- At the top of a belt lift, two M8 hex screws draw the idler's spindle upward to tension the belt. This part takes the pull of their heads.
- Datum: the spindle's axis in its middle position.
- Screws: vertical, 31 mm each side of centre, heads 13 mm across flats.
- Side plates: steel, 6.35 mm thick, 120 mm apart inside, 100 mm deep, reaching 113 mm above the axis.
- Idler: 120 mm in diameter, 40 mm wide, rising up to 10 mm as the belt is tensioned.
- A sheet cap closes the head 113 mm above the axis.
- Load: 1,580 N at each screw, at peak belt pull in both runs.
- The screws are turned from above with the cap off.
- Yearly need: 600.

This is a short beam between the two side plates, with the screws 29 mm from its ends. Each puts 1,580 x 0.029 = 46 N m into it. At the weakest section, through a 9 mm hole, 51 mm of width remains. In 7.94 mm plate that gives about 85 MPa, a good third of S235's yield.

It is a plain rectangle of 120 x 60 mm with two clearance holes, cut by laser. The length fills the gap between the plates, so it can be welded at both ends and ties them together. The 60 mm width gives that much weld at each end and stays within the plates' 100 mm.

The thin plate also suits the height. The idler's rim rises to 70 mm and the cap lies at 113 mm, so plate and screw heads, about 13 mm together, fit between them with room for a spanner.

The part in build123d (millimetres):

```python
"""Head bridge. z = 0 is its underside, which stands 72 mm above the spindle's axis in its middle position."""

import math
from build123d import *

DECK = 7.94
CLEAR = {3: 3.4, 4: 4.5, 5: 5.5, 6: 6.6, 8: 9, 10: 11}
MAST_W = 120
MAST_D = 80
TENSION_X = 31
Z = Vector(0, 0, 1)
UP = (Align.CENTER, Align.CENTER, Align.MIN)
CUT = Mode.SUBTRACT


def sin(degrees):
    return math.sin(math.radians(degrees))


def cos(degrees):
    return math.cos(math.radians(degrees))


def circle(d, count, start):
    return [(d / 2 * cos(start + 360 * k / count), d / 2 * sin(start + 360 * k / count)) for k in range(count)]


def facing(point, way, x_way=None):
    return Plane(Vector(point), x_dir=x_way, z_dir=way).location


def boss(d, points, way, length, mode=Mode.ADD):
    with Locations(*[facing(p, way) for p in points]):
        Cylinder(d / 2, length, align=UP, mode=mode)


def drill(d, points, way, depth):
    boss(d, points, way, depth, CUT)


with BuildPart() as bridge:
    Box(MAST_W, MAST_D - 20, DECK, align=UP)
    drill(CLEAR[8], circle(2 * TENSION_X, 2, 0), Z, DECK)

result = bridge.part
```
